In an electric cylinder, two angular-contact bearings must stay clamped in their seat while the ball screw pushes outward on them with up to 5.8 kN; this part does that. Measure from the seat's outer face: the bearings' outer rings, 35 mm across, lie 6 mm inside it, or up to 0.5 mm deeper, since matched pairs vary. The seat has six M5 threads, 16 mm deep, on a 46 mm circle. A 25 mm lock nut spins on the axis, and a 56 mm pulley runs 14.5 mm outside the face, with the screws' heads in between. The part also centres the seat in a 56 mm bore of the belt housing. It lives in a dry, closed housing, and 600 are made a year.

The clamp must reach the rings of even the narrowest bearing pair. The neck is therefore 7 mm long for a 6 mm depth, so the flange stands about 1 mm clear of the seat and never bottoms, even with 0.5 mm lost.

Tightened to 3 N m, each M5 screw gives about 3 kN, 18 kN in all, three times the screw's push. Because the flange is not supported, it bends: 18 kN of clamp and at most 5.8 kN of push, on a 5.5 mm lever around a 110 mm circumference, give up to 200 MPa in 6 mm of steel. Mild steel would leave little margin, so it is C45.

It is turned in one piece. The 34.95 mm neck enters the bearing bore and the 55.95 mm flange fits the housing's bore, so the two are centred on each other. The 29 mm bore clears the lock nut by 2 mm. Flange, gap and screw heads take 12 of the 14.5 mm.

CAD program (build123d, mm):

```python
"""Retainer. Clamps the outer rings, and centres the seat in the housing. Its flange stays clear of the seat; its screws are tightened crosswise to 3 N m.
The flange's face toward the seat is at z = 0, nominally 1 mm outside the seat's outer face, and z runs into the seat."""

from math import cos, radians, sin
from build123d import *

CLEAR = {4: 4.5, 5: 5.5, 6: 6.6, 8: 9, 10: 11, 12: 13.5}
LEAD_IN = 0.5
BEARING_D = 35
BEARING_SUNK = 6
RETAINER_D, RETAINER_T, RETAINER_BORE = 56, 6, 29
RETAINER_PCD = 46
RETAINER_SCREWS = 6
CLAMP_GAP = 1                       # under the retainer's flange, so that its screws bear on the rings of the narrowest matched pair to ISO 492
RETAINER_NECK = BEARING_SUNK + CLAMP_GAP
UNDER_Z = (Align.CENTER, Align.CENTER, Align.MAX)


def polar(radius, angle):
    return radius * cos(radians(angle)), radius * sin(radians(angle))


def circle_of(d, count, start=0):
    return [polar(d / 2, start + 360 * k / count) for k in range(count)]


RETAINER_HOLES = circle_of(RETAINER_PCD, RETAINER_SCREWS)


def hole(d, depth):
    """A flat-bottomed hole down from each current location."""
    Cylinder(d / 2, depth, align=UNDER_Z, mode=Mode.SUBTRACT)


def section(points):
    """Half a turned piece's section, from (diameter, height) points."""
    with BuildSketch(Plane.XZ) as sketch:
        with BuildLine():
            Polyline(*[(d / 2, z) for d, z in points], close=True)
        make_face()
    return sketch.sketch


RETAINER_OUTSIDE = [(RETAINER_D - 0.05 - 2 * LEAD_IN, -RETAINER_T), (RETAINER_D - 0.05, LEAD_IN - RETAINER_T), (RETAINER_D - 0.05, 0), (BEARING_D - 0.05, 0),
                    (BEARING_D - 0.05, RETAINER_NECK - LEAD_IN), (BEARING_D - 0.05 - 2 * LEAD_IN, RETAINER_NECK)]

with BuildPart() as retainer:
    revolve(section([(RETAINER_BORE, -RETAINER_T), *RETAINER_OUTSIDE, (RETAINER_BORE, RETAINER_NECK)]))
    with Locations(*RETAINER_HOLES):
        hole(CLEAR[5], RETAINER_T)

result = retainer.part
```
